A gas cylinder helps a palletizing robot lift its forearm by pushing on a crank with 6 kN, and this pin joins the two. Measured from the crank's near face, the iron crank is 62 mm thick with a 48 mm bore right through, and has four M8 threads on a 67 mm circle in a round face 88 mm across. The cylinder's spherical eye has a 30 mm bore, is 22 mm wide and is centred 140 mm from that face, on the far side. A washer with an M10 countersunk screw keeps the eye on. The crank swings through about 130° in dusty air; 150 pins are required each year.

With the eye centred 78 mm beyond the crank, 6 kN bends the pin with 468 N m where it leaves the bore. The full bore is used: a 47.96 mm body sees about 43 MPa there. Only the eye's seat is reduced, to 29.96 mm, and at its root the moment is 69 N m, or about 26 MPa. Tempered 42CrMo4 carries both easily.

The seat is 23 mm long for a 22 mm eye. That leaves 0.5 mm on each side, so the washer seats on the pin's end and never clamps the ball. The loose ball then turns on the pin, where friction has a shorter lever than at the sphere. Under 6 kN the seat bears about 9 MPa, and in dust a merely tempered one would wear. It is therefore induction hardened to about 55 HRC, 1.5 mm deep, before it is ground. It is greased at assembly, and then at each service through an M8x1 nipple in the cylinder's eye and holes in the ball. Whoever orders the cylinder is asked for an eye with both.

An 84 mm flange, 10 mm thick, lies on the crank's near face under four M8 screws. The pin goes in from that side, and the end beyond the eye is tapped M10. It is turned from bar, hardened on the eye's seat, ground where it fits and blackened.

CAD program (build123d, mm):

```python
"""Lever pin."""

import math
from collections import namedtuple
from build123d import *

def polar(radius, angle):
    return radius * math.cos(math.radians(angle)), radius * math.sin(math.radians(angle))


def bolt_circle(diameter, count, start=0.0):
    return [polar(diameter / 2, start + 360 * k / count) for k in range(count)]


NEAR, FAR = -1, 1  # the robot's right and left side
Pivot = namedtuple("Pivot", "bore outside width seat seal flange thick screw circle screws shim")  # sizes of a bearing joint; this pin takes only its seat, flange and screws from them
SMALL = Pivot(40, 68, 19, 48, 8, 84, 10, 8, 67, 4, 50)  # for a taper roller bearing 32008, which this pin doesn't carry
SLIP = 0.04
STANDING = 0.014  # the play in an inner ring whose load stands still, or that slides to take its preload (g6)
LEAD_IN = 1  # the chamfer of seats and shafts
CHEEK_FACE = {NEAR: -290, FAR: 380}
CRANK_DISC = (112, 172)
BALANCER_Y = 250
BALL_BORE = 30
BALL_EYE = 22
PULL_Y = 290
ALONG = {"x": lambda u, v, w: Vector(w, u, v), "y": lambda u, v, w: Vector(u, w, v), "z": lambda u, v, w: Vector(u, v, w)}


def outline(corners, level=0.0, axis="z"):
    """A face across an axis. Corners run counterclockwise: (u, v), (u, v, fillet), or (u, v, radius, EYE) for a circle that the outline wraps."""
    count, spot = len(corners), [Vector(c[0], c[1]) for c in corners]
    wrap = [c[2] if len(c) > 3 else 0 for c in corners]
    lines = []
    for k in range(count):
        n = (k + 1) % count
        step = spot[n] - spot[k]
        out = step.normalized().rotate(Axis.Z, -math.degrees(math.acos((wrap[k] - wrap[n]) / step.length)))
        lines.append([spot[k] + out * wrap[k], spot[n] + out * wrap[n]])
    ways, lengths, middles = [(b - a).normalized() for a, b in lines], [(b - a).length for a, b in lines], {}
    for k, corner in enumerate(corners):
        turn = math.atan2(ways[k - 1].cross(ways[k]).Z, ways[k - 1].dot(ways[k]))
        if wrap[k]:
            middles[k] = spot[k] + (lines[k - 1][1] - spot[k]).rotate(Axis.Z, math.degrees(turn) % 360 / 2)
        elif len(corner) > 2:
            back = min(corner[2] * math.tan(abs(turn) / 2), 0.49 * lengths[k - 1], 0.49 * lengths[k])
            lines[k - 1][1], lines[k][0] = spot[k] - ways[k - 1] * back, spot[k] + ways[k] * back
            middles[k] = spot[k] + (ways[k] - ways[k - 1]).normalized() * back * math.tan(abs(turn) / 4)
    edges, place = [], lambda p: ALONG[axis](p.X, p.Y, level)
    for k in range(count):
        if k in middles:
            edges.append(Edge.make_three_point_arc(place(lines[k - 1][1]), place(middles[k]), place(lines[k][0])))
        edges.append(Edge.make_line(place(lines[k][0]), place(lines[k][1])))
    return Face(Wire(edges))


def turned(profile):
    """A solid of revolution about z, from corners (radius, z) or (radius, z, fillet)."""
    return Solid.revolve(outline(profile, 0, "y"), 360, Axis.Z)


def facing(point, way):
    """The plane through a point that looks along a direction."""
    way = Vector(way)
    return Plane(Vector(point), x_dir=(0, 1, 0) if abs(way.X) > 0.99 else way.cross(Vector(0, -1, 0)) if 0.01 < abs(way.X) else (1, 0, 0), z_dir=way)


def level(z, way=1, centre=(0, 0)):
    return facing((*centre, z), (0, 0, way))


Seat = namedtuple("Seat", "on d depth inner fit lead", defaults=[0, True, True])  # a bore, and the opening in its floor; one that fits has a lead-in
Holes = namedtuple("Holes", "on at d depth kind sink", defaults=["drill", None])  # drill, spot (flat-bottomed), bore, tap, port (fine thread), ream or clamp; sink: a counterbore
PITCH = {3: 0.5, 4: 0.7, 5: 0.8, 6: 1, 8: 1.25, 10: 1.5, 12: 1.75, 16: 2, 20: 2.5}
TAP_DRILL = {3: 2.5, 4: 3.3, 5: 4.2, 6: 5, 8: 6.8, 10: 8.5, 12: 10.2, 16: 14, 20: 17.5}
CLEAR = {3: 3.4, 4: 4.5, 5: 5.5, 6: 6.6, 8: 9, 10: 11, 12: 13.5, 16: 17.5, 20: 22}
PORT_PITCH = 1
RUN_OUT, POINT = 3, 0.3  # pitches drilled past a thread; the drill's point, in diameters


def drilled(cut):
    """Diameter and full depth of the drill that makes a hole."""
    if cut.kind == "port":
        return cut.d - PORT_PITCH, cut.depth + RUN_OUT * PORT_PITCH
    if cut.kind == "tap":
        return TAP_DRILL[cut.d], cut.depth + RUN_OUT * PITCH[cut.d]
    return (cut.d - (0.2 if cut.d < 13 else 0.5), cut.depth + 2) if cut.kind == "ream" else (cut.d, cut.depth)


def cutters(cuts):
    """What the machining takes out of a piece."""
    for cut in cuts:
        if isinstance(cut, Seat):
            r, lead = cut.d / 2, LEAD_IN * (cut.fit and cut.lead)
            mouth = [(r, -lead), (r + lead, 0)] if lead else [(r, 0)]
            yield turned([(0, -cut.depth), (r, -cut.depth), *mouth, (0, 0)]).moved(cut.on.location)
        elif isinstance(cut, Holes):
            d, depth = drilled(cut)
            profile = [(0, -depth - POINT * d * (cut.kind not in ("spot", "bore"))), (d / 2, -depth)] + ([(d / 2, -cut.depth), (cut.d / 2, -cut.depth)] if d != cut.d else [])
            profile += [(cut.d / 2, -cut.sink[1]), (cut.sink[0] / 2, -cut.sink[1]), (cut.sink[0] / 2, 0)] if cut.sink else [(cut.d / 2, 0)]
            hole = turned([*profile, (0, 0)])
            yield from (hole.moved(cut.on.location * Pos(u, v)) for u, v in cut.at)


def machined(blank, cuts):
    with BuildPart() as part:
        add(blank)
        for cut in cuts:
            if tools := list(cutters([cut])):
                add(tools, mode=Mode.SUBTRACT)
    return part.part


def pin_bolts(pivot):
    return bolt_circle(pivot.circle, pivot.screws, 180 / pivot.screws)


CRANK_FACE = CRANK_DISC[0] - 2
Turning = namedtuple("Turning", "start outside bore cuts chamfer", defaults=[(), (), LEAD_IN])


def stepped(steps, start, chamfer, way):
    """The corners (radius, z) of an outside (way 1) or a bore (way -1), with every proud edge chamfered."""
    points, z = [], start
    for k, (d, length) in enumerate(steps):
        r, cut = d / 2, []
        for n in (k - 1, k + 1):
            rise = way * (d - steps[n][0]) / 2 if 0 <= n < len(steps) else 2 * chamfer
            cut.append(min(chamfer, rise / 2, length / 3) if d and rise > 0.4 else 0)
        points += [(r - way * cut[0], z), (r, z + cut[0])] if cut[0] else [(r, z)]
        z += length
        points += [(r, z - cut[1]), (r - way * cut[1], z)] if cut[1] else [(r, z)]
    return points


def contours(piece):
    length = sum(step[1] for step in piece.outside)
    return stepped(piece.outside, piece.start, piece.chamfer, 1), stepped(piece.bore or [(0, length)], piece.start, piece.chamfer, -1)


def flanged_pin(pivot, body, journal, bore=None, above=(), tapped=None):
    """A pin with its origin under the flange; body: the steps from the journal up to the flange. Without an end screw it has a thread for a puller."""
    start = -journal - sum(length for _, length in body)
    top = pivot.thick + sum(length for _, length in above)
    cuts = [Holes(level(pivot.thick), pin_bolts(pivot), CLEAR[pivot.screw], pivot.thick + 1)]
    cuts += [Holes(level(start, -1) if tapped and not above else level(top), [(0, 0)], tapped or PULLER, 26, "tap")]
    return Turning(start, [(bore or pivot.bore - STANDING, journal), *body, (pivot.flange, pivot.thick), *above], cuts=cuts)


END_SCREW, PULLER, END_PLAY = 10, 16, 0.5
BALL_JOURNAL = BALL_EYE + 2 * END_PLAY
LEVER_PIN, FOOT_PIN = (flanged_pin(SMALL, [(SMALL.seat - SLIP, reach - BALL_JOURNAL / 2)], BALL_JOURNAL, BALL_BORE - SLIP, tapped=END_SCREW) for reach in (BALANCER_Y - CRANK_FACE, CHEEK_FACE[FAR] - PULL_Y))
piece = LEVER_PIN  # the eye's seat is induction hardened to 55 HRC, 1.5 mm deep, then ground; its grease comes through the eye

outside, bore = contours(piece)
with BuildPart() as part:
    revolve(outline(outside + bore[::-1], 0, "y"), Axis.Z)

result = machined(part.part, piece.cuts)
```
